This bracket carries a tilting camera and its servo in the nose of an underwater vehicle, in dry air. From the tilt axis, x runs along it, y aft and z up. The bracket mounts on the rear face of an end cap at y = 40 mm, which has a 62 mm bore and M3 threads at x and z = ±24.4; an earth terminal occupies that face, with its screw at x = 0, z = −34.5 and its barrel reaching to x = −8.7. Two bearing feet sit at y = 19.5, outside x = ±21.3, each with two 2.2 mm tapping screws at x = ±27, z = ±6.2. The servo, 12 × 23 mm, has its output at y = 30.4 and its ears' seat at x = 8, with screws at z = −19.75 and 8.25. Its gear, 32 mm across, turns between x = 17 and 21 and delivers 0.33 N m at most. The camera sweeps back to y = 19.5, its lead passes at x = −19, light from the boards behind must not reach the camera, and the surrounding tube is 80 mm in bore. Forty a year.

The gears mesh properly only if bearings and servo keep their 30.4 mm distance, so one piece holds both. With its pillows, web and thin screen it would take several set-ups to mill; at 40 a year it is printed in PA12, pillows up.

A flange 77 mm across and 3 mm thick screws to the cap, and a 61.6 mm pilot centres it in the bore. A gap in the flange clears the earth terminal.

Two pillow blocks stand forward to y = 19.5 mm, with 1.8 mm holes, 8 mm deep, for the tapping screws. A 5 mm web takes the servo's ears. Its slot has 0.2 mm of play round the case and is open aft, so the servo slides in from behind.

A 1.2 mm baffle at y = 20.5 mm holds back most stray light and clears the camera's sweep by 1 mm. It is 61.6 mm across, like the pilot: at 60 mm the gap round its rim would open about 150 mm², twice the lead's slot. The bracket is dyed black, as bare PA12 this thin lets light through. The baffle alone does not keep all light from the camera: the lead's slot, 6 × 14 mm, stands mostly open, and some light passes beside the gear and through the 0.2 mm gap round the rim. So the boards' designer is asked to have every indicator light on them covered with black tape before they go into the tube.

CAD program (OpenSCAD, mm):

```openscad
// Camera yoke.

$fn = 180;
eps = 0.01;

HULL_END = 203;
SPIGOT_L = 15;
FRONT_FLANGE = 14;
CAP_BORE = 62;
DOME_FLANGE_T = 4;
DOME_SKIRT = 7;  // straight wall of the clear dome over the camera
CLEAR_3 = 3.4;  // ISO 273 medium
TILT_Y = -(HULL_END + FRONT_FLANGE + DOME_FLANGE_T + DOME_SKIRT);  // the tilt axis, from the hull's middle; the part itself is drawn from the tilt axis
MODULE = 0.8;
TEETH = 38;
GEAR_FROM = 17;
GEAR_W = 4;
PILLOW_FROM = 23.8;
PILLOW_Y = 19.5;
PILLOW_H = 9;
CAP_SCREW_X = 27;
CAP_SCREW_Z = 6.2;
YOKE_D = 77;
YOKE_T = 3;
YOKE_SCREW_R = 34.5;
BAFFLE_Y = 20.5;
BAFFLE_T = 1.2;
WEB_X = [8, 13];
SERVO_W = 12;
SERVO_L = 23;
SERVO_OFFSET = 5.75;
SERVO_HOLES = 28;
CAMERA_LEAD_X = -19;  // where it passes the baffle
SERVO_Y = TILT_Y + MODULE * TEETH;
SIDES = [1, -1];

NOSE_EARTH = [0, -YOKE_SCREW_R];
EARTH_BARREL = [-7, 6];
YOKE_Y = SPIGOT_L - HULL_END - TILT_Y;  // from the tilt axis back to the cap's spigot
SERVO_SCREWS = [for (s = SIDES) -SERVO_OFFSET + s * SERVO_HOLES / 2];

servo_y = SERVO_Y - TILT_Y;
back = YOKE_Y + YOKE_T;

// The plane across the hull at y, facing forward.
module across(y) {
    translate([0, y, 0]) rotate([90, 0, 0]) children();
}

// A box between pairs of x, y and z.
module block(xs, ys, zs) {
    translate([xs[0], ys[0], zs[0]])
        cube([xs[1] - xs[0], ys[1] - ys[0], zs[1] - zs[0]]);
}

module pillows() {
    for (m = [0, 1])
        mirror([m, 0, 0])
            block([PILLOW_FROM, CAP_BORE], [PILLOW_Y, back], [-PILLOW_H, PILLOW_H]);
}

module flange() {
    across(back) linear_extrude(YOKE_T) difference() {
        circle(d = YOKE_D);
        circle(CAP_BORE / 2 - 1.5);
        for (k = [0:3])
            rotate(45 + 90 * k) translate([YOKE_SCREW_R, 0]) circle(d = CLEAR_3);
        translate([NOSE_EARTH[0] + EARTH_BARREL[0] / 2, NOSE_EARTH[1]])  // room for the cap's earth lug
            square(15, center = true);
    }
}

// holds back most of the boards' light
module baffle() {
    across(BAFFLE_Y + BAFFLE_T) linear_extrude(BAFFLE_T) difference() {
        circle(d = CAP_BORE);
        translate([GEAR_FROM + GEAR_W / 2, 0])
            square([GEAR_W + 1.2, MODULE * TEETH + 2], center = true);
        translate([CAMERA_LEAD_X, 0]) hull()
            for (s = SIDES) translate([0, s * (14 - 6) / 2]) circle(d = 6);
    }
}

difference() {
    union() {
        intersection() {
            union() {
                pillows();
                block(WEB_X, [BAFFLE_Y, back], [-CAP_BORE, CAP_BORE]);
                baffle();
            }
            across(back) cylinder(d = CAP_BORE - 0.4, h = back);  // pilot in the cap's bore, the baffle as close to it
        }
        flange();
    }

    // servo
    block([WEB_X[0] - eps, WEB_X[1] + eps],
          [servo_y - SERVO_W / 2 - 0.2, back + eps],
          [-SERVO_OFFSET - SERVO_L / 2 - 0.2, SERVO_L / 2 - SERVO_OFFSET + 0.2]);
    for (z = SERVO_SCREWS)
        translate([WEB_X[0] - eps, servo_y, z]) rotate([0, 90, 0])
            cylinder(d = 1.8, h = WEB_X[1] - WEB_X[0] + 2 * eps);

    // pillow cap screws
    for (s = SIDES, t = SIDES)
        translate([s * CAP_SCREW_X, PILLOW_Y - eps, t * CAP_SCREW_Z]) rotate([-90, 0, 0])
            cylinder(d = 1.8, h = 8 + eps);
}
```
